This is the driven axle of a small track carriage. Datum is its mid-length, x along it.

- Two 6002 bearings (15 mm bore) at x = ±60 to ±69; the inner rings are 20.4 mm outside.
- Two wheels, bore 15, keyway 5 mm, from ±69 to ±81. A disc on each wheel's outer face, with a central countersunk M6 x 16 screw, must pull the wheel against the bearing.
- A gear, bore 18, keyway 5 mm, whose 32 mm hub rests from -45 to -13 and slides 13 mm toward +x.
- A coil spring, 19 mm inside and 21.6 outside, pushes the gear back with 8 to 14 N. Its far end is at +17.

Peak torque is 5.8 N m, possibly all on one wheel. 400 a year.

Everything sits on one axis, so I turn one stepped shaft from C45 and mill the keyways. The bearing seats are 15.01 mm for a tight fit; the wheel seats beyond them are 14.98 mm, so wheels slip on. The ends stop at ±80.5, 0.5 mm inside the wheels' outer faces, so the M6 screw clamps the wheel and not the shaft.

The gear slides on a 17.95 mm length with a 28 mm keyway. Pushed fully over, the hub still covers 18 mm of it. A circlip groove stops the gear at -45. From +17 a 22 mm collar backs the spring. It steps down to 20 mm at the bearing, so it touches only the inner ring.

The weakest place is a wheel keyway over the M6 thread. Counted as a 9 mm bar with a 6 mm hole, it sees 50 MPa at 5.8 N m, which C45 carries easily.

CAD program (CadQuery, mm):

```python
"""Axle, drawn along z: the brief's x is z here, with 0 at mid-length in both."""

from math import radians, tan
import cadquery as cq

SIDES = (1, -1)
GAS = 13.16
FUEL = 16.66
PITCH = {3: 0.5, 4: 0.7, 5: 0.8, 6: 1, 7: 0.75, 8: 1.25, 12: 0.75, 16: 1.5, GAS: 1.337, FUEL: 1.337}
CIRCLIP = {12: (11.5, 1, 14.8), 18: (17, 1.2, 22), 20: (19, 1.2, 23.6)}  # DIN 471: groove, thickness, outside
BEARINGS = {"6002": (15, 20.4, 32, 9), "6801": (12, 14.9, 21, 5)}  # bore, inner ring, outside, width
LEAD_IN = 0.4
RUNNING = 0.05
DRILL_POINT = 140
TIGHT = 0.02
SNUG = 0.01
GAUGE = 152
WHEEL_WIDTH = 12
WHEEL_X = (GAUGE - WHEEL_WIDTH) / 2
HOUSING_X = 65
HOUSING_FLANGE = 4
GEAR_WIDTH = 8
GEAR_X = -21
GEAR_SHOULDER = (38, 15)
GEAR_HUB = (27, 9)
AXLE_D, AXLE_COLLAR, AXLE_END, KEY_W, KEY_DEPTH = 18, 22, 80.5, 5, 3
GEAR_SPRING = dict(wire=1.3, outer=21.6, active_coils=7, free_length=46, fitted_length=30)  # 8 N in mesh and 14 N out of it
GEAR_END, GEAR_STOP = GEAR_X + GEAR_WIDTH, GEAR_X - GEAR_SHOULDER[1] - GEAR_HUB[1]
COLLAR_X = GEAR_END + GEAR_SPRING["fitted_length"]
AXLE_KEYS = [(WHEEL_X + 4.5, 10), (-WHEEL_X - 4.5, 10), (GEAR_END - 15, 28)]  # middle and length


def turned(profile, plane="XZ"):
    """Revolves (radius, height) corners about the plane's y axis."""
    return cq.Workplane(plane).polyline(profile).close().revolve(360, (0, 0, 0), (0, 1, 0))


def steps(*lengths, edge=LEAD_IN):
    """The corners of a shaft or bore of (diameter, from, to), with its outside edges chamfered."""
    corners = []
    for k, (d, start, end) in enumerate(lengths):
        r = d / 2
        corners += [(r - edge, start), (r, start + edge)] if k == 0 or d - lengths[k - 1][0] > 4 * edge else [(r, start)]
        corners += [(r, end - edge), (r - edge, end)] if k == len(lengths) - 1 or d - lengths[k + 1][0] > 4 * edge else [(r, end)]
    return corners


def shaft(*lengths, edge=LEAD_IN):
    return turned([(0, lengths[0][1]), *steps(*lengths, edge=edge), (0, lengths[-1][2])])


def point(d, depth):
    return [(d / 2, depth), (0, depth + d / 2 / tan(radians(DRILL_POINT / 2)))]


def core(thread):
    return round((thread - PITCH[thread]) * 10) / 10


def tapped(d, depth, plane):
    """The cutter for a tapped hole that runs along the plane's y axis."""
    end = [(d / 2, depth), (core(d) / 2, depth), *point(core(d), depth + 3 * PITCH[d])]
    return turned([(0, -3), (d / 2, -3), *end], plane)


HUB_GAP = WHEEL_X - HOUSING_X - HOUSING_FLANGE
BEARING_X = HOUSING_X + HOUSING_FLANGE - BEARINGS["6002"][3]


def axle_radius(x):
    return (BEARINGS["6002"][0] if abs(x) > BEARING_X else AXLE_D) / 2


journal, seat, body, (groove, thick, _) = BEARINGS["6002"][0] + SNUG, BEARINGS["6002"][0] - TIGHT, AXLE_D - RUNNING, CIRCLIP[AXLE_D]
clip, hub = GEAR_STOP - thick, WHEEL_X - HUB_GAP - 0.5
part = shaft((seat, -AXLE_END, -hub - 0.5), (journal, -hub, -BEARING_X), (body, -BEARING_X, clip), (groove, clip, GEAR_STOP + 0.1), (body, GEAR_STOP + 0.1, COLLAR_X),
             (AXLE_COLLAR, COLLAR_X, BEARING_X - 5), (20, BEARING_X - 5, BEARING_X), (journal, BEARING_X, hub), (seat, hub + 0.5, AXLE_END))
for x, length in AXLE_KEYS:
    key = (
        cq.Workplane("YZ")
        .workplane(offset=axle_radius(x) - KEY_DEPTH)
        .center(0, x)
        .slot2D(length, KEY_W, 90)
        .extrude(KEY_W)
    )
    part = part.cut(key)
for s in SIDES:
    end_plane = cq.Plane(origin=(0, 0, s * AXLE_END), xDir=(1, 0, 0), normal=(0, s, 0))  # its y axis points into the axle
    part = part.cut(tapped(6, 14, end_plane))

result = part
```
